A cable conduit runs along the lower arm of an industrial robot and is held near each hub. Please design the lower half of that holder. We use 600 a year.

Datum: the conduit's axis, at the middle of the grip. The conduit wears a plastic cuff, 52 mm across over the 36 mm that are gripped. Towards the arm's middle the cuff then grows to 60 mm for another 60 mm. The upper half is a cap whose flat underside lies 0.5 mm above the axis. Two M8 × 25 screws come down through its 11.5 mm ears, 92 mm apart.

The arm offers one flat pad, 41 mm below the axis, 34 mm long and 116 mm wide, centred 65 mm from the datum towards the arm's middle. It has two M8 threads, 92 mm apart. Nothing supports the grip from below. Allow for a pull of 300 N in any direction, coolant mist and dust.

The grip hangs 65 mm away from the only pad, so the piece is a block with a flat tail. I mill it from 6061-T6 bar and paint it. At 600 a year a casting would still need the same bore and threads cut.

The block is 36 mm long and 116 mm wide, with half of a 52 mm bore in its top. It ends 0.5 mm below the axis. With the cap's own 0.5 mm that leaves a 1 mm gap, so the screws squeeze the cuff and not the metal. Below the bore 15 mm of material remains. The cap's M8 threads are 15 mm deep.

The tail is 8 mm thick and has two 9 mm holes over the pad. A pull of 300 N at 65 mm makes 19.5 Nm, which gives about 19 MPa across the holes. Its top lies 33 mm below the axis, so the cuff's 60 mm part clears it by 3 mm.

The part in CadQuery (millimetres):

```python
"""Clamp seat."""

import math
import cadquery as cq

PITCH = {3: 0.5, 4: 0.7, 5: 0.8, 6: 1, 8: 1.25, 10: 1.5, 12: 1.75, 16: 2}  # ISO 261

CONDUIT_RISE = 44
CLAMP_REACH, CLAMP_WIDTH, CLAMP_LENGTH, CLAMP_PLATE, CLAMP_SCREWS = 65, 116, 36, 8, 92
CLAMP_BORE = 52
CLAMP_EAR = 12
CLAMP_GAP = 0.5
CLAMP_PAD = 3
CLAMP_CORNER = 6
CLAMP_FLOOR, CLAMP_TAIL = CLAMP_PAD - CONDUIT_RISE, CLAMP_REACH + 14

SCREW_SIZE = 8
SEAT_CLEARANCE = 9  # ISO 273
CAP_SCREW_LENGTH = 25


def tapped_hole(size, depth):
    """A blind tapped hole's tool, with its mouth at the origin and its drill point down."""
    pitch = PITCH[size]
    drill = round(size - pitch, 1)
    drill_depth = depth + 2 * pitch
    return (
        cq.Workplane("XZ")
        .polyline([
            (0, -drill_depth - 0.3 * drill),
            (drill / 2, -drill_depth),
            (drill / 2, -depth),
            (size / 2, -depth),
            (size / 2, 0.5),
            (0, 0.5),
        ])
        .close()
        .revolve(360, (0, 0), (0, 1))
    )


seat = (
    cq.Workplane("XY", origin=(-CLAMP_LENGTH / 2, 0, CLAMP_FLOOR))
    .box(CLAMP_TAIL + CLAMP_LENGTH / 2, CLAMP_WIDTH, -CLAMP_GAP - CLAMP_FLOOR, centered=(False, True, False))
    .edges("|Z")
    .fillet(CLAMP_CORNER)
)

# room above the plate
seat = seat.cut(
    cq.Workplane("XY", origin=(CLAMP_LENGTH / 2, 0, CLAMP_FLOOR + CLAMP_PLATE))
    .box(CLAMP_TAIL, CLAMP_WIDTH, CONDUIT_RISE, centered=(False, True, False))
)

# conduit bore
seat = seat.cut(cq.Workplane("YZ").circle(CLAMP_BORE / 2).extrude(CLAMP_LENGTH / 2, both=True))

# clamp seat screws
seat = (
    seat.faces("<Z")
    .workplane(origin=(CLAMP_REACH, 0, CLAMP_FLOOR))
    .pushPoints([(0, CLAMP_SCREWS / 2), (0, -CLAMP_SCREWS / 2)])
    .hole(SEAT_CLEARANCE)
)

# clamp cap screws
cap_depth = math.ceil(CAP_SCREW_LENGTH - CLAMP_EAR - CLAMP_GAP + 1.6 * PITCH[SCREW_SIZE])
cap_hole = tapped_hole(SCREW_SIZE, cap_depth)
for y in (CLAMP_SCREWS / 2, -CLAMP_SCREWS / 2):
    seat = seat.cut(cap_hole.translate((0, y, -CLAMP_GAP)))

result = seat
```
